- 2,000 a year, for the four upright lift screws of a transport robot.
- Each block holds one screw's two bearings in line, with a belt pulley between them.
- Datum: screw axis, on the upper face of a 3 mm steel floor.
- Upper bearing 10 × 30 × 9, top at 37.5 mm. It takes the thrust: 600 N down, and 160 N up when people lift the robot by its deck.
- Lower bearing 10 × 19 × 5, underside at 1 mm.
- Pulley: 36 mm across its flanges, from 6.5 to 22.5 mm high.
- The belt wraps the pulley's outer quarter, then leaves 45 degrees to either side of the inward direction. It must go on and off with the block in place.
- The block's position and angle on the floor must repeat after removal.
- Above the block, with the deck down: the lift nut's flange, 32 mm across, from 42 mm up. Over one of the four blocks also the lower limit switch, 8 mm thick, from 39 mm up. Seen from above and looking inward, it lies 45 degrees to the left, and its tip is 17 mm from the screw axis.
- Dry, indoors.

The belt must slip on from outside, so the block is a C: a foot, a jaw, and a 12 mm back that stands inside the belt's loop. That section is the same all along, so it is extruded in 6063 and sawn 36 mm long. 2,000 pieces use about 80 m of profile a year.

The throat leaves 2 mm behind the pulley. With 600 N on the screw, 26 mm from the back's middle, the back sees 600 × 26 / 864 = 18 MPa in bending.

Both seats are bored at one clamping, so they line up. Their shoulders, 25 and 16 mm in bore, touch only the outer rings. The upward pull would draw the upper bearing out, so two M4 holes beside its seat take screws with large washers over the outer ring. They need button heads: 37.5 + 1 + 2.2 = 40.7 mm stays under the lift nut, where a cap head would reach 42.5 mm and hit it. The holes lie on the diagonal that the limit switch leaves free.

Two M5 threads in the back hold the block down. A round dowel and a diamond pin in the foot set place and angle; the second hole has a counterbore for that pin's collar.

The model, in build123d:

```python
"""Bearing block. A bearing on each side of the pulley. Its back stands inside the belt's loop, so that the belt goes on from outside."""

import math
from build123d import *

PAN_Z = 23
TIGHT = 0.015  # of a bearing in its housing, N7
FOOT_THREAD = 11  # depth of the M5 threads that hold the block down
UPPER = (10, 30, 9)
LOWER = (10, 19, 5)
BLOCK_W, BLOCK_H, BLOCK_BACK, BLOCK_FOOT, BLOCK_JAW = 36, 37.5, (-32, -20), (16, 6), (19, 24)  # the tips of foot and jaw, and their inner faces
BLOCK_SCREWS, BLOCK_DOWELS = ((-26, 11), (-26, -11)), ((11, 12), (11, -12))  # a round dowel places the block, and a diamond pin clocks it
PIN_COLLAR_SEAT = (6.5, 1.1)
RETAINER_PCD = 38
RETAINER_THREAD = 8
COLLAR_Z = PAN_Z + BLOCK_H
UPPER_Z, LOWER_Z = COLLAR_Z - UPPER[2], PAN_Z + BLOCK_FOOT[1] - LOWER[2]


def ring(pcd, count, start=0):
    """Points on a pitch circle."""
    turns = [math.radians(start + 360 * k / count) for k in range(count)]
    return [(pcd / 2 * math.cos(a), pcd / 2 * math.sin(a)) for a in turns]


RETAINERS = ring(RETAINER_PCD, 2, 135)  # across the block, clear of the lower limit switch


def polygon(plane, points):
    with BuildSketch(plane) as sketch:
        with BuildLine():
            Polyline(*points, close=True)
        make_face()
    return sketch.sketch


def discs(plane, points, d):
    with BuildSketch(plane) as sketch:
        with Locations(*points):
            Circle(d / 2)
    return sketch.sketch


def stepped(start, *steps):
    """The half section of a stepped round about Z: from start, each (diameter, end) in turn."""
    points, z = [(0, start)], start
    for d, end in steps:
        points += [(d / 2, z), (d / 2, end)]
        z = end
    return polygon(Plane.XZ, [*points, (0, z)])


def drilled(d, mouth, end):
    """The half section of a blind hole about Z, with the drill's point."""
    tip = end + math.copysign(0.3 * d, end - mouth)
    return polygon(Plane.XZ, [(0, mouth), (d / 2, mouth), (d / 2, end), (0, tip)])


def rims(part, *where):
    """The round edges about Z of each (diameter, z)."""
    circles = part.edges().filter_by(GeomType.CIRCLE)
    return [e for e in circles for d, z in where if abs(2 * e.radius - d) < 0.01 and (e.arc_center - Vector(0, 0, z)).length < 0.01]


def tapped_holes(places, d, depth):
    """Blind tapped holes: plain at the major diameter, and drilled on at the core's. Each goes down its place's -Z."""
    core, pitch = {3: (2.5, 0.5), 4: (3.3, 0.7), 5: (4.2, 0.8), 6: (5, 1)}[d]
    with BuildPart() as hole:
        revolve(stepped(0, (d, -depth)), Axis.Z)
        revolve(drilled(core, 0, -depth - 3 * pitch), Axis.Z)
    return [place * hole.part for place in places]


def at(x, y, z, way=(0, 0, 1)):
    """A place whose +Z points along way."""
    return Location(Plane((x, y, z), x_dir=(0, 1, 0) if way[0] else (1, 0, 0), z_dir=way))


DOWN = (0, 0, -1)
DOWEL_D = 4


def block_section():
    (back, throat), (foot_tip, foot), (jaw_tip, jaw) = BLOCK_BACK, BLOCK_FOOT, BLOCK_JAW
    with BuildSketch(Plane.XZ) as section:
        add(polygon(Plane.XY, [(back, 0), (foot_tip, 0), (foot_tip, foot), (throat, foot), (throat, jaw), (jaw_tip, jaw), (jaw_tip, BLOCK_H), (back, BLOCK_H)]))
        fillet(section.vertices(), 0.8)
    return section.sketch


UPPER_SEAT, LOWER_SEAT, JAW_BORE, FOOT_BORE = UPPER[1] - TIGHT, LOWER[1] - TIGHT, 25, 16  # the shoulders bear on the outer rings only

with BuildPart() as block:
    extrude(block_section(), BLOCK_W / 2, both=True)
    revolve(stepped(0, (FOOT_BORE, LOWER_Z - PAN_Z), (LOWER_SEAT, BLOCK_JAW[1]), (JAW_BORE, UPPER_Z - PAN_Z), (UPPER_SEAT, BLOCK_H)), Axis.Z, mode=Mode.SUBTRACT)
    chamfer(rims(block, (LOWER_SEAT, BLOCK_FOOT[1]), (UPPER_SEAT, BLOCK_H)), 0.4)
    add(tapped_holes([Pos(x, y, BLOCK_H) for x, y in RETAINERS], 4, RETAINER_THREAD), mode=Mode.SUBTRACT)
    add(tapped_holes([at(x, y, 0, DOWN) for x, y in BLOCK_SCREWS], 5, FOOT_THREAD), mode=Mode.SUBTRACT)
    extrude(discs(Plane.XY, BLOCK_DOWELS, DOWEL_D - 0.02), BLOCK_FOOT[1], mode=Mode.SUBTRACT)
    extrude(discs(Plane.XY, BLOCK_DOWELS[1:], PIN_COLLAR_SEAT[0]), PIN_COLLAR_SEAT[1], mode=Mode.SUBTRACT)

result = block.part
```
